On the axis of a swivelling wheel unit sit a rotary oil union and, below it, an electrical slip ring; their housings must not turn with the unit. The fixed frame around them is a plate with a 310 mm bore. With the axis as origin and the plate's top as z 0, it has M8 threads at x ±15, y −214, and large screw heads beyond x ±47 there. The slip ring's top is at z 20, with two lugs up to z 28 at y −122 whose inner faces are 61 mm apart. The union's housing is 76 mm wide, reaches to y −46 and spans z −16 to 60; it may rise 5 mm. Round the axis it swells to 84 mm in diameter, and from its front two hose fittings stand out to y −66, from z 28 up. Seal friction is taken as 15 N m. Production: 96 a year.

One strip can hold both housings if it slides between them without clamping. It is laser-cut from 4 mm S355, bent twice and zinc-plated.

The foot lies on the frame plate under two M8 screws. The strip then steps up, so that its upper part lies at z 22 to 26: 2 mm above the slip ring and level with the lugs. The neck is 60 mm wide. It fits between the lugs with 0.5 mm each side and passes the large screw heads with 17 mm to spare.

At the tip it widens to 104 mm and ends in a fork with a 77 mm gap, again 0.5 mm each side of the union. The union can rise 5 mm in it freely.

At about 33 mm from the axis, 15 N m is 450 N on one prong. The prong is 13.5 mm wide and loaded 13.5 mm from its root: 450 · 13.5/(4 · 13.5²/6) = 50 MPa.

The weakest place is the step at y −175, which the push on the prong twists. As the housing turns, its corner touches first, 46 mm from the axis and 129 mm from the step, with 15 000/46 = 326 N: 326 · 129/(60 · 4²/3) = 131 MPa of shear. S235 yields at about 136 MPa in shear and would leave next to no margin. The strip is therefore of S355, which yields at about 205 MPa in shear, 1.56 times the load, and still bends to the inside radius of 6 mm.

The part in build123d (millimetres):

```python
"""Union stay. Its foot lies on the pad; its neck keeps the slip ring from turning, and its fork the rotary union. The origin is on the swivel's axis."""

from build123d import *

def pair(a, x=0, y=0):
    """Two places a apart along x."""
    return [(x - a / 2, y), (x + a / 2, y)]


CLEAR = {3: 3.4, 4: 4.5, 5: 5.5, 6: 6.6, 8: 9, 10: 11, 12: 13.5, 16: 17.5}
PAD_HOLE = 310
UNION_BLOCK = (76, 46)
STAY_T, STAY_W, STAY_NECK, STAY_RISE, STAY_SCREWS = 4, 104, 60, 22, pair(30, 0, -214)


def outline(*points):
    """A closed polygon; a third number rounds that corner, or chamfers it if it is negative."""
    with BuildSketch() as sketch:
        with BuildLine():
            Polyline(*[p[:2] for p in points], close=True)
        make_face()
        for x, y, size in [p for p in points if len(p) > 2]:
            corner = sketch.vertices().sort_by_distance((x, y, 0))[0]
            fillet(corner, size) if size > 0 else chamfer(corner, -size)
    return sketch.sketch


def bent(t, *points):
    """The edge of a bent sheet, by its middle line. The inside radius is one and a half thicknesses."""
    with BuildSketch() as sketch:
        with BuildLine():
            FilletPolyline(*points, radius=2 * t)
        trace(line_width=t)
    return sketch.sketch


def rod(d, z0, z1, places=((0, 0),), mode=Mode.ADD):
    """Rounds along Z."""
    with Locations(*[(x, y, (z0 + z1) / 2) for x, y in places]):
        Cylinder(d / 2, abs(z1 - z0), mode=mode)


def holes(d, z0, z1, places=((0, 0),)):
    rod(d, z0, z1, places, Mode.SUBTRACT)


def block(length, width, z0, z1, places=((0, 0),), mode=Mode.ADD):
    with Locations(*[(x, y, (z0 + z1) / 2) for x, y in places]):
        Box(length, width, abs(z1 - z0), mode=mode)


# Of S355: the union's push twists the step almost to the yield of S235
t, foot, step, tip, neck = STAY_T, STAY_SCREWS[0][1] - 16, -PAD_HOLE / 2 - 20, -20, STAY_NECK / 2
with BuildPart() as stay:
    extrude(Plane.YZ * bent(t, (foot, t / 2), (step, t / 2), (step, STAY_RISE + t / 2), (tip, STAY_RISE + t / 2)), STAY_W / 2, both=True)
    extrude(outline((-neck, foot), (neck, foot), (neck, -100), (STAY_W / 2, -70), (STAY_W / 2, tip, 4), (-STAY_W / 2, tip, 4), (-STAY_W / 2, -70),
                    (-neck, -100)), STAY_RISE + t, dir=(0, 0, 1), mode=Mode.INTERSECT)
    block(UNION_BLOCK[0] + 1, 2 * UNION_BLOCK[1] + 1, STAY_RISE, STAY_RISE + t, mode=Mode.SUBTRACT)
    holes(CLEAR[8], 0, t, STAY_SCREWS)

result = stay.part
```
